A traveller changes the fuse of a British plug adapter with a small screwdriver. This part closes the fuse bay and brings the fuse out with it.
- Datum: centre of the bay at the plug face.
- Recess in the face: 10.8 x 30.1 mm, 0.9 mm deep, with a 4 mm round notch at one end.
- Bay below: 8.7 x 26.4 mm at its narrowest, 15.1 mm deep.
- Fuse: 25.4 mm long, axis 7.5 mm deep along the bay. Its ceramic body is 5.8 mm across for the middle 14.4 mm; the caps are 6.3 mm.
- Two sprung clips, each 3.6 mm wide, grip the caps 9.95 mm either side of centre.
- Motion: straight out, overcoming the clips' grip.
- Nothing may stand above the plug face. V-0 plastic.
- 200,000 a year.

The fuse must follow the carrier out of two tight clips, so friction alone won't do. Three hooks reach under its ceramic body, between the clips. They open sideways: the 5.8 mm body snaps through a 5.45 mm mouth, and a pull straight out can't shed it.

PA6 V0 gives the hooks the flex they need. The part is injection moulded, with one side core forming all three openings.

The 10.5 x 29.8 mm plate is 0.9 mm thick and flush with the face. It overlaps the bay all round, by about 0.9 mm along the sides. A 1.2 mm rib under it stiffens the thin plate. The lower edges of both ends are chamfered 0.45 mm, so that a screwdriver in the notch gets under them.

The model, in FreeCAD:

```python
"""Fuse carrier."""

import math

import FreeCAD as App
import Part
from FreeCAD import Vector

UK_TOP = 27
DRAFT = 0.6
FUSE_L = 25.4
FUSE_BODY = 5.8
FUSE_Z = 19.5
CARRIER_W, CARRIER_L, CARRIER_T, HOOK_L, HOOK_W, HOOK_PITCH, HOOK_T, BARB = 10.5, 29.8, 0.9, 8.4, 2.6, 4.8, 1.25, 0.45


def ribs(places, length, width, z0, z1, draft=DRAFT):
    """Extrudes rectangles down from z0 to z1, narrowing by the mould's draft."""
    height = z0 - z1
    inset = height * math.tan(math.radians(draft))
    x, y = length / 2, width / 2
    solids = []
    for px, py in places:
        rib = Part.makeWedge(-x, 0, -y, -y + inset, -x + inset, x, height, y, y - inset, x - inset)
        rib.rotate(Vector(0, 0, 0), Vector(1, 0, 0), -90)  # the wedge narrows along y
        rib.translate(Vector(px, py, z0))
        solids.append(rib)
    return solids


def hook_plan():
    """The opening of a hook. The fuse's body snaps in from the side, so that a pull can't shed it."""
    seat, mouth = FUSE_BODY / 2 + 0.05, HOOK_L / 2 + 0.5
    barb_x = math.sqrt(seat**2 - (seat - BARB) ** 2)

    def point(x, z):
        return Vector(x, -FUSE_L / 2, FUSE_Z - UK_TOP + z)

    top, barb = point(0, seat), point(barb_x, BARB - seat)
    arc = Part.Arc(top, point(-seat, 0), barb).toShape()
    lines = Part.makePolygon([
        barb,
        point(2.2, BARB - seat),
        point(mouth, -seat - 0.4),
        point(mouth, seat),
        top,
    ])
    return Part.Face(Part.Wire([arc] + lines.Edges))


carrier = ribs([(0, 0)], CARRIER_W, CARRIER_L, 0, -CARRIER_T)[0]
ends = [e for e in carrier.Edges if e.BoundBox.ZMax < -CARRIER_T + 0.01 and e.BoundBox.YLength < 0.01]
carrier = carrier.makeChamfer(0.45, ends)  # a screwdriver gets under the end
carrier = carrier.fuse(ribs([(0, 0)], 1.2, FUSE_L, -CARRIER_T, -4))
hooks = [(0, -HOOK_PITCH), (0, 0), (0, HOOK_PITCH)]
carrier = carrier.fuse(ribs(hooks, HOOK_L, HOOK_W, -CARRIER_T, FUSE_Z - UK_TOP - FUSE_BODY / 2 - HOOK_T))
carrier = carrier.cut(hook_plan().extrude(Vector(0, FUSE_L, 0)))

result = carrier.removeSplitter()
Part.show(result)
```
